Operators watch the cassette in a wafer pod opener through two sheet-metal shields, and each shield needs the same see-through pane on its inner face. The opening is 254 mm wide and 76 mm high, with 11 mm corners. Measured from its centre, the nearest fitting on the inner face begins 136 mm to one side. One shield slides inside the other, and its outer face passes 3 mm from the inner face that carries the pane. The pane is wiped weekly with water, with about 10 N of hand pressure, and must not charge up and collect particles beside the wafers. Yearly need: 40.

Three millimetres between the shields decide the thickness. A 2 mm pane leaves 1 mm free, less the bond line. Wiped at mid-span with 10 N, polycarbonate bends by about 0.185 x 10 x 76² / (2,300 x 2³) = 0.6 mm, so it still clears the shield behind if the bond line stays under 0.4 mm.

The pane laps the opening by 8 mm all round, which makes it 270 x 92 mm. Its end is then 135 mm from the centre, 1 mm short of the fitting. The lap gives about 5,500 mm² for a bonded joint, so the pane needs no holes or screws, and no heads stand in the gap. The corners have an 11 mm radius.

It is cut from tinted, static-dissipative sheet with the protective film left on, so the faces reach assembly unscratched.

Such sheet sheds its charge only to earth, and an ordinary adhesive insulates the pane from its shield. Each pane therefore gets two strips of foil tape with conductive adhesive, about 0.1 mm thick and 10 mm wide: one folded round a long edge onto the lap of both faces before the pane is bonded, the other laid afterwards from that strip to the bare metal of its shield. The film is peeled off the lap first. Where the strips overlap they are 0.2 mm thick, which with a 0.4 mm bond line still leaves 1 - 0.4 - 0.2 = 0.4 mm to the shield behind.

The shields need a path to earth as well: the inner one hangs on plain acetal slides without an earth lead, and the earthed plate that carries both shields is anodised. The shields' designer is asked to make the slides of static-dissipative acetal, and to have that plate left bare, 10 mm across, at one screw of the outer shield and under each steel rod that the slides hang on. While the shields are raised round the open cassette, the inner one's weight keeps its slides in contact with the rods.

The part in CadQuery (millimetres):

```python
"""Window."""

import cadquery as cq

WINDOW_W, WINDOW_H, WINDOW_R, PANE_T, PANE_LAP = 254, 76, 11, 2, 8

# Static-dissipative sheet; foil tape round a long edge joins both faces to the shield
result = (
    cq.Workplane("XY")
    .rect(WINDOW_H + 2 * PANE_LAP, WINDOW_W + 2 * PANE_LAP)
    .extrude(PANE_T)
    .edges("|Z")
    .fillet(WINDOW_R)
)
```
